- Stands twice in a robot arm. The first joins two successive joints whose axes cross at right angles; the second joins a joint to the upper arm's tube, square to the joint's axis. Datum: the crossing point.
- Along the first axis, a gear unit of 110 mm diameter enters from a mouth 63 mm below. It seats 34 mm inside, on eight M4 screws on a 102 mm circle. Its motor, 82 mm across, reaches on to 14 mm above the datum.
- A circuit board of 86 mm diameter sits 44 mm above, under a removable cover held by three M3 screws. Motor end and board must be reachable with the cover off.
- Along the second axis, 74.5 mm out, the spigot of the next joint or of that tube enters: 101.9 mm diameter, 12 mm long, with eight radial M4 threads. A rubber band hides those screws.
- Six 1.8 mm cores pass from board to spigot.
- Peak torque 150 N m.
- Wiped daily; 80 a year.

Two hollow barrels that meet at a right angle would waste most of a solid block, and 80 a year doesn't carry a hardened mould. So the part is sand-cast in A356 round one core, then milled, bored, drilled and painted.

- **Barrel, 116 mm.** It is cast 5 mm thick at the mouth and bored to 110 mm, which leaves 3 mm. At 150 N m of bending that ring sees about 5 N/mm².
- **Inner ring, 13 mm thick.** It takes the gear's eight screws, about 370 N each at peak torque; the motor passes through it.
- **Slanted rear face, 20°.** It rises toward the branch, where the metal is needed, and falls on the far side to the level of the motor's end. That bares brake and board for service.
- **Branch, 114 mm.** Its socket is 102 mm wide and 12 mm deep. Countersunk radial holes lie in a 112 mm groove for the band.
- **Blend, 10 mm.** It joins the barrels without a sharp corner.
- Three lugs inside the rim carry the cover's M3 threads.

CAD program (CadQuery, mm):

```python
"""Shoulder housing."""

import math
import cadquery as cq

CAP_SPOT = 6.5
SPOT_DEPTH = 1.5
SINK = 0.3
d, branch, wall, blend, low, reach = 116, 114, 4.5, 10, 63, 74.5
cap_at, cap_slope, cap_top = 35, 20, 67
lug_r, lug_d, cap_screws = 49, 10, (0, 125, 235)
spigot, spigot_l, groove = 102, 12, 112
radial_m, radial_at = 4, (20, 60, 100, 140, 220, 260, 300, 340)
m, ring_d, outer_pcd, outer_n, outer_l = 4, 110, 102, 8, 35
outer, ring = (8, 26), (34, 47)
case_d = 82
MOTOR_ROOM = 1.6
GROOVE_CUTTER = 8
PITCH = {3: 0.5, 4: 0.7}
CLEAR = {4: 4.5}
SUNK = 2.24  # a countersunk head across, in thread diameters
ALONG_X = cq.Plane(origin=(0, 0, 0), xDir=(0, 0, -1), normal=(1, 0, 0))
BACKWARD = cq.Plane(origin=(0, 0, 0), xDir=(-1, 0, 0), normal=(0, 0, 1))


def polar(r, angle):
    return r * math.cos(math.radians(angle)), r * math.sin(math.radians(angle))


def turned(profile):
    """Revolves an outline of (diameter, z) corners about z."""
    points = [(across / 2, z) for across, z in profile]
    return cq.Workplane("XZ").polyline(points).close().revolve(360, (0, 0), (0, 1))


def bored(body, places, profile):
    """One hole at each place: profile is (diameter, depth) from the mouth down to the axis."""
    tool = turned([(0, -profile[0][1]), *[(across, -depth) for across, depth in profile]]).val()
    return body.cut(cq.Compound.makeCompound([tool.moved(place) for place in places]))


def tapped(body, places, m, depth):
    """Blind threads, drilled three pitches deeper."""
    core, drilled = m - PITCH[m], depth + 3 * PITCH[m]
    return bored(body, places, [(m, -1.5), (m, depth), (core, depth), (core, drilled), (0, drilled + 0.3 * core)])


def countersunk(body, places, m, depth, sink=0):
    mouth = SUNK * m + 2 * sink
    return bored(body, places, [(mouth + 0.2, -0.1), (CLEAR[m], (mouth - CLEAR[m]) / 2), (CLEAR[m], depth), (0, depth)])


def socket(body, at, cutter=GROOVE_CUTTER):
    """The end of a link that takes a spigot: bore, groove for the band, and countersunk holes."""
    bore = turned([(0, 1), (spigot + 1.2, 1), (spigot + 1.2, 0), (spigot, -0.6), (spigot, -spigot_l), (0, -spigot_l)])
    swept = groove + 2 * cutter + 0.6
    band = turned([(groove, 1), (swept, 1), (swept, -spigot_l), (groove, -spigot_l)])
    body = body.cut(bore.val().moved(at)).cut(band.val().moved(at))
    screws = [
        at * cq.Location((0, 0, 0), (0, 0, 1), angle) * cq.Location((groove / 2, 0, -spigot_l / 2), (0, 1, 0), 90)
        for angle in radial_at
    ]
    return countersunk(body, screws, radial_m, (groove - spigot) / 2 + 1, SINK)


def cap_lugs():
    """For each cap screw: its place on the slanted face, turned to look outward."""
    places = []
    for angle in cap_screws:
        x, y = polar(lug_r, angle)
        z = cap_at + x * math.tan(math.radians(cap_slope))
        places.append(cq.Location((x, y, z), (0, 0, 1), angle))
    return places


def tee():
    """Barrel and branch, overlong, blended into each other."""
    barrel = cq.Workplane(BACKWARD).workplane(offset=-1.2 * d).circle(d / 2).extrude(2.4 * d)
    return (
        barrel.union(cq.Workplane(ALONG_X).circle(branch / 2).extrude(1.5 * d))
        .edges()
        .filter(lambda e: e.geomType() not in ("LINE", "CIRCLE"))
        .fillet(blend)
    )


def housing_room(past=1):
    """The cored hollow of a housing. A ring that seats the gear, and the cap's lugs, stand in it."""
    ring_start, ring_end = ring[0] - low - 2, ring[1] - low
    ring_r, case_r, room_r = ring_d / 2 - 2, case_d / 2 - 1, d / 2 - wall
    barrel = (
        cq.Workplane("XZ")
        .moveTo(0, -low - past)
        .lineTo(ring_r, -low - past)
        .lineTo(ring_r, ring_start - 2)
        .tangentArcPoint((-2, 2))
        .lineTo(case_r, ring_start)
        .lineTo(case_r, ring_end)
        .lineTo(room_r - 2, ring_end)
        .tangentArcPoint((2, 2))
        .lineTo(room_r, cap_top + past)
        .lineTo(0, cap_top + past)
        .close()
        .revolve(360, (0, 0), (0, 1))
        .rotate((0, 0, 0), (0, 0, 1), 180)
    )
    room = (
        cq.Workplane(ALONG_X)
        .circle((spigot - 6) / 2)
        .extrude(reach + past)
        .cut(cq.Workplane(BACKWARD).workplane(offset=-low).circle(d / 2).extrude(low + ring_end))
        .union(barrel)
    )
    lug = (
        cq.Workplane("XY")
        .box(1.5 * lug_d, lug_d, 19, centered=(False, True, False))
        .edges("|Z")
        .fillet(lug_d / 2 - 0.5)
        .translate((-lug_d / 2, 0, -13))
    )
    for at in cap_lugs():
        room = room.cut(lug.val().moved(at))
    return room


seat, way = ring[0] - low, case_d + MOTOR_ROOM

# The slanted face that the cap sits on rises toward the branch.
rise = math.tan(math.radians(cap_slope))
limits = (
    cq.Workplane("XZ")
    .polyline([(-d, -low), (reach, -low), (reach, cap_at + reach * rise), (-d, cap_at - d * rise)])
    .close()
    .extrude(d, both=True)
)

housing = tee().intersect(limits).cut(housing_room())
housing = housing.cut(
    turned([(0, -low), (ring_d + 1.2, -low), (ring_d, 0.6 - low), (ring_d, seat), (way, seat), (way, cap_top), (0, cap_top)])
)

gear_screws = [
    cq.Location((*polar(outer_pcd / 2, (180 + 360 * k) / outer_n), seat), (1, 0, 0), 180) for k in range(outer_n)
]
housing = tapped(housing, gear_screws, m, outer[0] + outer_l - ring[0] + 1.1)

housing = socket(housing, cq.Location((reach, 0, 0), (0, 1, 0), 90))

# The level spot faces that the cap's feet stand on.
cap_spots = [at * cq.Location((0, 0, -SPOT_DEPTH)) for at in cap_lugs()]
housing = bored(housing, cap_spots, [(CAP_SPOT, -6), (CAP_SPOT, 0), (0, 0)])
housing = tapped(housing, cap_spots, 3, 6.5)

result = housing
```
